When a truck lifts a load bank from the side, its forks cross two long troughs that run from front to rear under the cabinet, and this part leads each fork over the gap between them. From the middle of the gap, the long troughs' facing sides are 102 mm left and right, each with an opening 280 mm wide that reaches up to 115 mm above the ground; their floors, cut back 7.6 mm there, lie from 21 to 24 mm, and the cabinet's floor sheet lies above with its underside at 137.3 mm. The lifting force goes into plates inside the long troughs, so this part mainly bears the floor sheet and the scrape of a passing fork, outdoors and in the wet, and 200 a year are wanted.

A fork has to cross a 204 mm gap without catching, and the floor sheet above needs support there. One folded trough does both: its bottom leads the fork, and its legs rise 116.3 mm to the underside of the sheet, which closes it on top.

It is laser cut from 3.04 mm S235, folded, and powder coated with the welded frame. The same gauge as the long troughs' floors puts its own floor level with theirs, so a fork tip meets a narrow slot but no step. Inside it is 290 mm wide, 5 mm more on each side than the openings. A fork that runs straight through both openings therefore clears the legs.

The length fills the gap exactly, so that both ends can be welded to the long troughs. No fork lifts by it, so it has no roof plate of its own.

The model, in build123d:

```python
"""Middle fork guide. x = 0 is the middle of the gap; z = 0 is the trough's underside, 21 mm above the ground."""

from build123d import *

MEDIUM = 2.66
THICK = 3.04
SKID_H = 140
POCKET_W = 280
POCKET_H = 90
END_POCKET = 250
FLOOR_Z = SKID_H - MEDIUM
GUIDE_W, GUIDE_Z = 296, 21
GUIDE_H = FLOOR_Z - GUIDE_Z
FORK_PLATE_Z = (SKID_H + POCKET_H) / 2


def block(w, h, z0, z1, at=(0, 0), r=0, mode=Mode.ADD):
    """A pad or pocket of w x h from z0 to z1."""
    with BuildSketch(Plane.XY.offset(z0)) as outline:
        with Locations(at):
            RectangleRounded(w, h, r) if r else Rectangle(w, h)
    extrude(outline.sketch, z1 - z0, mode=mode)


def bent(points, t, r=None):
    """Section of a sheet of thickness t along a middle line, with inside radius r at each corner."""
    r, line = r or t, [Vector(*point) for point in points]
    ways = [(b - a).normalized() for a, b in zip(line, line[1:])]
    normals = [Vector(-way.Y, way.X) for way in ways]
    mitres = [normals[0], *[(a + b) / (1 + a.dot(b)) for a, b in zip(normals, normals[1:])], normals[-1]]
    left, right = ([point + mitre * side * t / 2 for point, mitre in zip(line, mitres)] for side in (1, -1))
    with BuildSketch() as section:
        Polygon(*[(point.X, point.Y) for point in right + left[::-1]], align=None)
        for k in range(1, len(line) - 1):
            inside, outside = (left, right) if ways[k - 1].cross(ways[k]).Z > 0 else (right, left)
            for corner, radius in ((inside[k], r), (outside[k], r + t)):
                fillet(section.vertices().sort_by_distance(corner)[0], radius)
    return section.sketch


def channel(w, depth, t):
    """Section of a U, w wide outside, its back on the first axis and its legs reaching to depth."""
    half, back = (w - t) / 2, t / 2 if depth > 0 else -t / 2
    return bent([(-half, depth), (-half, back), (half, back), (half, depth)], t)


length = 2 * END_POCKET - GUIDE_W
crossings = ()

with BuildPart() as part:
    extrude(Plane.YZ * channel(GUIDE_W, GUIDE_H, THICK), length / 2, both=True)
    for u in crossings:
        for v in (-GUIDE_W / 2, GUIDE_W / 2):
            block(POCKET_W, 5 * THICK, 0, FORK_PLATE_Z - GUIDE_Z, (u, v), mode=Mode.SUBTRACT)

result = part.part
```
